Wanted: one of two nested springs that shut a car's throttle; 100,000 a year. Alone, it must close the plate against 0.13 Nm of friction. Opening takes 85 degrees, and there it may give at most 0.4 Nm.

Datum: the shaft's axis and the top face of the lever; x right, y back, z up, in mm. The coil lives between a guide of 11.8 radius and a sleeve of 15.6 radius, above a floor at z 1.2.

One end holds on the fixed body: a wall from z 21 to 24.6, near x −14, whose back edge is at y 0 and which is open above. The other end holds on the lever's upright front wall, centred on y −22 and 2.28 thick, at the left edge (x −6.7) of an open window. Road damp, −40 to 120 °C.

Damp rules out bare carbon wire, so I coil 301 stainless. With 1.4 mm wire, a mean radius of 13.5 mm and about 8.1 coils, the rate is 190,000 × 1.4⁴ / (64 × 27 × 8.1) = 52 Nmm per radian.

Wound 230 degrees when fitted, it gives 0.21 Nm at the stop, well over the friction. At full throttle it gives 0.29 Nm, and the wire bends at about 1,060 MPa, which hard-drawn 301 carries.

A pitch of 2.03 mm leaves 0.6 mm between coils, so they don't rub as they tighten. The upper end rises behind the body's wall and claws forward over it. The lower end runs straight out through the lever's window and hooks round its left edge. All bends have a radius of 2.8 mm, twice the wire, to keep their stress down.

The part in FreeCAD (millimetres):

```python
"""Inner spring, drawn as fitted, with the throttle shut and the coil wound by its 230 degrees.

Coil it to its free shape: 230 degrees less, which is 7.5 coils of 14.7 mean radius.
Origin: on the shaft's axis, 65.7 above the lever's top face.
"""

from math import acos, asin, atan2, degrees, hypot, radians, sin

import FreeCAD as App
import Part
from FreeCAD import Vector

X, Y, Z = Vector(1, 0, 0), Vector(0, 1, 0), Vector(0, 0, 1)
FRONT_Y = -22
WINDOW_LEFT = -6.7
INNER_SPRING = dict(wire=1.4, radius=13.5, pitch=2.03, turns=8, hook_z=-63.75)
CLAW = 3
CLAW_TIP = 2
HOOK = 4
HOOK_Y = FRONT_Y - 0.8


def spring_sizes(wire, radius, pitch, turns, hook_z):
    """The bend radius, the angles at which the claw and the leg leave the coil, the coil's angle, the leg's length, and the claw's foot."""
    bend = 2 * wire
    start = 180 + degrees(atan2(bend, radius) - asin((wire / 2 + 0.05) / hypot(bend, radius)))  # the claw bears on the flange's back edge
    leave = 360 - degrees(acos((WINDOW_LEFT + wire / 2 - bend) / (radius + bend)))
    coiled, leg = 360 * turns + leave - start, (radius + bend) * sin(radians(leave)) - HOOK_Y
    foot = App.Rotation(Z, start).multVec(Vector(radius, -bend, hook_z + pitch * coiled / 360 + bend))
    return bend, start, leave, coiled, leg, foot


def end_of(edge):
    """The end point of an edge, and the direction in which it arrives there."""
    return edge.Vertexes[-1].Point, edge.tangentAt(edge.LastParameter)


def tangent_arc(start, direction, end):
    """An arc from start to end that sets out along a unit direction."""
    chord = end - start
    length = chord.Length
    middle = start + (chord + direction * length) * (length / (2 * (length + chord.dot(direction))))
    return Part.Arc(start, middle, end).toShape()


def line_on(edge, length):
    """A straight piece that carries on from the end of an edge."""
    end, direction = end_of(edge)
    return Part.makeLine(end, end + direction * length)


def bend_on(edge, step):
    """An arc that carries on from the end of an edge, to a point a step away."""
    end, direction = end_of(edge)
    return tangent_arc(end, direction, end + step)


def make_return_spring(wire, radius, pitch, turns, hook_z):
    bend, start, leave, coiled, leg, foot = spring_sizes(wire, radius, pitch, turns, hook_z)
    helix = Part.makeHelix(pitch, pitch * coiled / 360, radius, 0, True)
    helix.Placement = App.Placement(Vector(0, 0, hook_z), App.Rotation(Z, leave))
    coil = helix.Edges[0]

    coil_end, direction = end_of(coil)
    rise = tangent_arc(coil_end, direction, foot)
    back = line_on(rise, CLAW)
    claw = bend_on(back, (Z + App.Rotation(Z, start).multVec(Y)) * bend)
    tip = line_on(claw, CLAW_TIP)

    out = tangent_arc(
        coil.Vertexes[0].Point,
        coil.tangentAt(coil.FirstParameter) * -1,
        Vector(WINDOW_LEFT + wire / 2, HOOK_Y + leg, hook_z),
    )
    straight = line_on(out, leg)
    hook = bend_on(straight, (X + Y) * -bend)
    hook_end = line_on(hook, HOOK)

    path = Part.Wire([hook_end, hook, straight, out, coil, rise, back, claw, tip])
    tip_end, direction = end_of(tip)
    profile = Part.Wire([Part.makeCircle(wire / 2, tip_end, direction)])
    return path.makePipeShell([profile], True, False)


result = make_return_spring(**INNER_SPRING)
Part.show(result)
```
